A robot vacuum sweeps dirt out of corners with a side brush, and this is the hub that carries its three nylon tufts, each 3 mm thick at the root and reaching out to 106 mm. Heights are from the floor: a steel shaft comes down with a hexagonal head, 8 mm across flats, from 10 to 5 mm, on a 5 mm shank; the robot's belly is at 10 mm, with a hole of 17 mm round the shaft. The drive gives 0.05 N m at 160 rpm and 0.4 N m at stall, the owner must be able to pull the brush off and push it on without tools, and 50,000 are made a year.

The brush hits chair legs all day, so the hub itself should give. I mould it in TPU, with three arms 6 x 6 mm out to a radius of 34 mm. If one arm is blocked at its end at stall, it takes 12 N, and at its root 12 x 24 / 36 = 8 MPa, which TPU stands.

The arms lie from 2.6 to 8.6 mm, clear of floor and belly. A 15 mm neck goes up into the belly's hole round the shaft's head. The socket is a hexagon of 7.9 mm, slightly tight. Three lips above it reach 0.6 mm over the back of the head, with a slope that lets the head in. A pull bends them out again.

Windows under the lips let the lower mould half form them, so no slides are needed. The tufts sit in 3 mm holes, 10 mm deep, which the tufting machine drills into the arms' ends.

CAD program (build123d, mm):

```python
"""Brush hub."""

from build123d import *

SUB = Mode.SUBTRACT
DRAFT = 0.6
CASE_TOP = 16
SHAFT_HEX = 8
SHAFT_HEAD = 5
SHAFT_OUT = 15.5
SPINDLE_Z = 41.5


def rect(x0, x1, y0, y1, r=0):
    with BuildSketch() as s:
        with Locations(((x0 + x1) / 2, (y0 + y1) / 2)):
            Rectangle(abs(x1 - x0), abs(y1 - y0))
        if r:
            fillet(s.vertices(), r)
    return s.sketch


def disc(d, *places):
    with BuildSketch() as s:
        with Locations(*places or [(0, 0)]):
            Circle(d / 2)
    return s.sketch


def poly(*corners):
    """A polygon; a third number at a corner rounds it."""
    points = [c[:2] for c in corners]
    turn = sum(a[0] * b[1] - a[1] * b[0] for a, b in zip(points, points[1:] + points[:1]))
    with BuildSketch() as s:
        Polygon(*points[::1 if turn > 0 else -1], align=None)
        for x, y, r in (c for c in corners if len(c) > 2):
            fillet(s.vertices().sort_by_distance((x, y, 0))[0], r)
    return s.sketch


def hexagon(flats):
    with BuildSketch() as s:
        RegularPolygon(flats / 2, 6, major_radius=False)
    return s.sketch


ALONG_X = Plane.YZ  # outlines in Y and Z; depth is X
ALONG_Y = Plane.XZ  # outlines in X and Z; depth is -Y


def drafted(outline, z0, z1, draft=DRAFT):
    way, solids = 1 if z1 > z0 else -1, []
    for face in outline.faces():
        solid = Solid.extrude(Pos(0, 0, z0) * face, (0, 0, z1 - z0))
        if draft:
            walls = [f for f in solid.faces() if abs(f.normal_at().Z) < 0.5]
            solid = solid.draft(walls, Plane((0, 0, z0), z_dir=(0, 0, way)), draft)
        solids.append(solid)
    return solids


def prism(outline, z0, z1, mode=Mode.ADD, draft=DRAFT, on=Plane.XY):
    """Extrudes an outline from z0 to z1; it narrows on the way by the draft."""
    add([on * solid for solid in drafted(outline, z0, z1, draft)], mode=mode)


def plain(outline, z0, z1, mode=Mode.ADD, on=Plane.XY):
    """Extrudes an outline without draft."""
    prism(outline, z0, z1, mode, 0, on)


def across(outline, y0, y1, mode=Mode.ADD):
    """Extrudes an outline in X and Z from y0 to y1."""
    plain(outline, -y0, -y1, mode, ALONG_Y)


SOCKET_TOP = SPINDLE_Z - CASE_TOP - SHAFT_OUT  # where the shafts' hexagons end
TUFT_D, TUFT_Z, TUFT_ROOT, ARM_R = 3, 5.6, 24, 34
BRUSH_LIP = (SHAFT_HEX / 2 - 0.6, SHAFT_HEX / 2 + 1, -1.4, 1.4)


def lip_windows():
    """The room under the brush hub's lips."""
    return [Rot(0, 0, 30 + 120 * k) * drafted(rect(*BRUSH_LIP), SOCKET_TOP, 2.6, -3)[0] for k in range(3)]


def brush_hub_blank():
    """Three soft arms round a hexagon socket, whose lips snap over the shaft's head"""
    top = SOCKET_TOP + 1.6
    with BuildPart() as p:
        outline = disc(20)
        for k in range(3):
            outline += Rot(0, 0, 120 * k) * rect(0, ARM_R, -3, 3)
        prism(outline, 2.6, 8.6)
        prism(disc(15), 8.6, top)
        plain(hexagon(SHAFT_HEX - 0.1), top, SOCKET_TOP - SHAFT_HEAD, SUB)
        with PolarLocations(0, 3, 30):
            across(poly((BRUSH_LIP[0], SOCKET_TOP), (BRUSH_LIP[1], SOCKET_TOP), (BRUSH_LIP[1], top), (SHAFT_HEX / 2 - 0.05, top)), *BRUSH_LIP[2:])
        add(lip_windows(), mode=SUB)
    return p.part


with BuildPart() as p:
    add(brush_hub_blank())
    for k in range(3):
        plain(disc(TUFT_D, (0, TUFT_Z)), TUFT_ROOT, ARM_R + 1, SUB, ALONG_X.rotated((0, 0, 120 * k)))

result = p.part
```
